- A small roof over the front of a ball bin. It turns down balls that the picker throws forward, and holds and shelters a sensor that sees how full the bin is.
- Datum: the bin wall's front face, on top of its rim, at the roof's middle. The rim is flat and 24 mm wide, leading rearward, with two 4 mm rivets 15 mm back, at ±70 mm.
- Sensor: 40 x 16 mm and 26 mm high, hung from two M4 screws 24 mm apart, fore and aft. Its middle is 140 mm back and 78 mm to the left.
- Balls weigh 46 g and arrive at about 1.6 m/s. Driven balls may also land on top; a dent is acceptable.
- Room: 250 mm rearward, 120 mm to each side.
- Rain and sun. Two per machine, 60 a year.

This is a shelf fixed along one edge, so it has to be stiff from front to back. It is 2 mm aluminium 5052, laser cut, 180 mm long and 210 mm wide, with both sides bent down into lips 14 mm deep. The lips stiffen it and keep some of the driven rain off the sensor.

They begin 28 mm back, so they clear the 24 mm rim and the roof lies flat on it. Two 4.2 mm holes take the rivets.

The sensor hangs from two 4.5 mm holes. Its far end is 160 mm back, so the roof reaches 20 mm past it.

A thrown ball brings only 0.5 x 0.046 x 1.6² = 0.06 J, which 2 mm sheet takes easily. A driven ball may leave a dent. The part is bare aluminium, and one shape serves both places.

The part in build123d (millimetres):

```python
"""Hood. Turns thrown balls down into the bin and shelters a level sensor."""

import math
from build123d import *

CLEAR = {3: 3.4, 4: 4.5, 5: 5.5, 6: 6.6, 8: 9, 10: 11, 12: 13.5, 16: 17, 20: 21}
RIVET_HOLE = 4.2
BIN_T = 2
TOP_WIDE = 24
HOOD_LONG = 180
HOOD_WIDE = 210
HOOD_LIP = 14
HOOD_RIVETS = (15, 70)
SENSOR_AT, SENSOR_SCREWS = (140, -78), 24
LEG = (Align.CENTER, Align.MIN)


def grid(long, wide):
    return sorted({(x * long / 2, y * wide / 2) for x in (-1, 1) for y in (-1, 1)})


def bend(base, at, heading, wide, thick, angle=90, r=None):
    """Adds a bend (inside radius r, or else the thickness) to the edge of the sheet on base, and gives the plane of the leg beyond it, y leading outward."""
    r = r or thick
    edge, pivot = base.location * Pos(*at) * Rot(0, 0, heading - 90), Pos(0, 0, thick + r if angle > 0 else -r)
    cut = Plane.XZ * Pos(0, thick / 2) * Face.make_rect(wide, thick)
    add(edge * Solid.revolve(cut, abs(angle), Axis(pivot.position, (math.copysign(1, angle), 0, 0))))
    return Plane(edge * pivot * Rot(angle, 0, 0) * pivot.inverse())


def leg(plane, wide, long, thick, holes=(), d=0):
    """Adds a plain leg with its holes beyond a bend."""
    with BuildSketch(plane) as flat:
        Rectangle(wide, long, align=LEG)
        if holes:
            with Locations(*holes):
                Circle(d / 2, mode=Mode.SUBTRACT)
    extrude(flat.sketch, amount=thick)


flat, long = HOOD_WIDE - 4 * BIN_T, HOOD_LONG - TOP_WIDE - 8
with BuildPart() as hood:
    with BuildSketch() as top:
        Rectangle(HOOD_LONG, flat, align=(Align.MIN, Align.CENTER))
        fillet(top.vertices(), 3)
        with Locations(*[(HOOD_RIVETS[0], k * HOOD_RIVETS[1]) for k in (-1, 1)]):
            Circle(RIVET_HOLE / 2, mode=Mode.SUBTRACT)
        with Locations(*[(SENSOR_AT[0] + x, SENSOR_AT[1]) for x, _ in grid(SENSOR_SCREWS, 0)]):
            Circle(CLEAR[4] / 2, mode=Mode.SUBTRACT)
    extrude(amount=BIN_T)
    for side in (-1, 1):
        leg(bend(Plane.XY, (HOOD_LONG - 4 - long / 2, side * flat / 2), side * 90, long, BIN_T, -90), long, HOOD_LIP - 2 * BIN_T, BIN_T)

result = hood.part
```
